A tiny coreless motor needs its first gear. Heights are from the motor's front face, in mm.

The shaft is 0.7 across, 0.55 across its flat, and ends at 1.4; the flat starts at 0.4, level with the top of the motor's nose. The nose sits in a 1.79 hole in a deck whose top is at 0.6.

The wheel to be driven has 29 teeth, module 0.12, 25° pressure angle and a profile shift of −0.35. Its axis is 2.28 away, its tips are 3.68 across, and its face runs from 1.75 to 2.35. The ratio must be 29:9.

The gear turns at up to 63,000 rpm and carries 0.052 mN m at stall. It must never work its way off the shaft. It runs indoors, lightly greased, and we need 300,000 a year.

Nine teeth of module 0.12 have a root radius of only 0.41 mm, and the shaft's radius is 0.35 mm. A bore through the teeth would leave 0.06 mm of wall, so the teeth stay solid and a hub below them takes the shaft.

The hub is 1.6 mm across and 1.1 mm high. Its D-shaped socket is 0.015 mm tight and 0.9 mm deep; the flat carries the torque and the socket's floor ends the press. The hub's edge reaches under the driven wheel, which keeps the pinion on the shaft even if the press relaxes.

The teeth are 0.9 mm wide, to cover a 0.6 mm wheel with some height error. They are shifted outward by 0.35 module to match the wheel.

It is moulded in acetal, which runs well against gears with little grease. The gate lies on a flat of the hub, away from the teeth and clear of the deck's hole.

CAD program (CadQuery, mm):

```python
"""Motor pinion. The flat of the motor's shaft drives it. The hub alone takes the press, which ends on the socket's floor; the teeth above are solid.
z = 0 is the hub's underside, 0.5 above the motor's front face; Z_PINION and Z_DECK are the heights of these two in the assembly."""

import math
import cadquery as cq

LEAD_IN = 0.1
MOTOR_SHAFT_D = 0.7
MOTOR_SHAFT_L = 1.4
MOTOR_FLAT = 0.55
MESHES = [(0.12, 9, 29), (0.15, 9, 29), (0.15, 9, 29), (0.15, 9, 29), (0.2, 8, 23)]
PRESSURE_ANGLE, SHIFT = 25, 0.35  # pinions are shifted outward, wheels inward
PINION_ADDENDUM, WHEEL_ADDENDUM, ROOT_CLEARANCE = 0.9, 1.2, 0.2  # in modules
BACKLASH = 0.02  # play between the teeth of a mesh, along the pitch circle; half of it comes off the thickness of each gear's teeth
END_PLAY = 0.05
GEAR_MOUTH_DEPTH = 0.3
Z_PINION, PINION_HUB_D, PINION_HUB_FLAT, PINION_HUB_H, PINION_FACE, PINION_PRESS = 11.5, 1.6, 1.45, 1.1, 0.9, 0.015
Z_DECK = 11


def polar(radius, degrees):
    return radius * math.cos(math.radians(degrees)), radius * math.sin(math.radians(degrees))


def teeth(module, count, shift, addendum, dedendum):
    """Outline of an involute spur gear with fully rounded roots and a tooth on +X."""
    alpha = math.radians(PRESSURE_ANGLE)
    pitch_r = module * count / 2
    base_r, tip_r, root_r = pitch_r * math.cos(alpha), pitch_r + module * (addendum + shift), pitch_r - module * (dedendum - shift)
    thickness = module * (math.pi / 2 + 2 * shift * math.tan(alpha)) - BACKLASH / 2

    def half_angle(r):
        roll = math.acos(min(1, base_r / r))
        return math.degrees(thickness / (2 * pitch_r) + math.tan(alpha) - alpha - math.tan(roll) + roll)

    half_gap = math.radians(180 / count - half_angle(base_r))
    foot_r = root_r * math.cos(half_gap) / (1 - math.sin(half_gap))
    start_r = max(foot_r, base_r)
    flank = [start_r + (tip_r - start_r) * part for part in (0, 0.15, 0.35, 0.65, 1)]
    outline = cq.Workplane("XY").moveTo(*polar(foot_r, -half_angle(foot_r)))
    for k in range(count):
        at, following = 360 * k / count, 360 * (k + 1) / count
        rising = [polar(r, at - half_angle(r)) for r in flank]
        falling = [polar(r, at + half_angle(r)) for r in reversed(flank)]
        if foot_r < base_r:
            outline = outline.lineTo(*rising[0])
        outline = (
            outline.threePointArc(rising[1], rising[2])
            .threePointArc(rising[3], rising[4])
            .lineTo(*falling[0])
            .threePointArc(falling[1], falling[2])
            .threePointArc(falling[3], falling[4])
        )
        if foot_r < base_r:
            outline = outline.lineTo(*polar(foot_r, at + half_angle(foot_r)))
        outline = outline.threePointArc(polar(root_r, (at + following) / 2), polar(foot_r, following - half_angle(foot_r)))
    return outline.close()


def pinion_teeth(mesh):
    module, count, _ = MESHES[mesh]
    return teeth(module, count, SHIFT, PINION_ADDENDUM, WHEEL_ADDENDUM + ROOT_CLEARANCE)


def d_shaft(diameter, across_flat):
    """Section of a shaft at its flat, or of its socket."""
    radius = diameter / 2
    flat_x = across_flat - radius
    half_chord = math.sqrt(radius**2 - flat_x**2)
    return cq.Workplane("XY").moveTo(flat_x, -half_chord).threePointArc((-radius, 0), (flat_x, half_chord)).close()


# its hub runs under the driven wheel, so it cannot walk off the shaft
hub = d_shaft(PINION_HUB_D, PINION_HUB_FLAT).extrude(PINION_HUB_H)  # the gate lies on the hub's flat, clear of the deck
gear = pinion_teeth(0).extrude(PINION_FACE).translate((0, 0, PINION_HUB_H))
socket = d_shaft(MOTOR_SHAFT_D - PINION_PRESS, MOTOR_FLAT - PINION_PRESS).extrude(Z_DECK + MOTOR_SHAFT_L - Z_PINION)
mouth = cq.Solid.makeCone(MOTOR_SHAFT_D / 2 + LEAD_IN, MOTOR_FLAT - MOTOR_SHAFT_D / 2 - END_PLAY, GEAR_MOUTH_DEPTH)

result = hub.union(gear).cut(socket).cut(cq.Workplane(obj=mouth))
```
